The output shaft of an air-powered clamp swings through 135° in two bearings, one in each aluminium side wall. Distances run outwards from the clamp's centre plane.

- Journal: 27.96 mm, hardened and ground.
- Seat: 32 mm bore from 14.5 to 23.6 mm, with a 38.5 mm recess on its inner side. The bearing goes in from there.
- An O-ring lies in a smaller bore from 23.6 mm outwards; the bearing must keep it in.
- The crank's side face turns at 12.4 mm. The bearing also locates the shaft sideways, with about 0.1 mm of play.
- Load on each bearing: 5.6 kN while clamping, 24 kN standing still.
- Greased once, at assembly. 6,000 a year.

Slow swings under high load suit a greased plain bush, so it is turned in phosphor bronze. At 11 mm overall, with about 10 mm of full bore, it sees 24,000 / (28 × 10.2) = 84 MPa standing still and 20 MPa while clamping.

A 38 × 2 mm flange rests on the floor of the recess. Its face then lies at 12.5 mm, 0.1 mm from the crank, and takes the side thrust. The other end stops at 23.5 mm, just short of the O-ring's bore.

The outside is 32.05 mm for a press fit, with a 0.5 mm lead-in. Pressing closes the bore, so a ball is pushed through afterwards to bring it back to 28 mm. The 0.8 mm chamfer at the flange guides the ball in. Seat and bore are turned in one set-up, which keeps them concentric.

The part in CadQuery (millimetres):

```python
"""Shaft bush. z = 0 is the flange's face, 12.5 mm from the clamp's centre plane, and z points outwards."""

import cadquery as cq

LEAD = 0.5  # lead-in chamfer on the outside, at the end that enters the seat first
BUSH_PRESS = 0.05  # of the bronze bushes in their H7 seats
JOURNAL_D = 28
BUSH_D = 32
BUSH_L = 11
BUSH_FLANGE_D = 38
BUSH_FLANGE_T = 2
BUSH_MOUTH = 0.8  # a ball is pushed through to size the bore after pressing

outside = BUSH_D + BUSH_PRESS
bush = (
    cq.Workplane("XZ")
    .polyline(
        [
            (JOURNAL_D / 2 + BUSH_MOUTH, 0),
            (BUSH_FLANGE_D / 2, 0),
            (BUSH_FLANGE_D / 2, BUSH_FLANGE_T),
            (outside / 2, BUSH_FLANGE_T),
            (outside / 2, BUSH_L - LEAD),
            (outside / 2 - LEAD, BUSH_L),
            (JOURNAL_D / 2, BUSH_L),
            (JOURNAL_D / 2, BUSH_MOUTH),
        ]
    )
    .close()
    .revolve(360, (0, 0, 0), (0, 1, 0))
)

result = bush
```
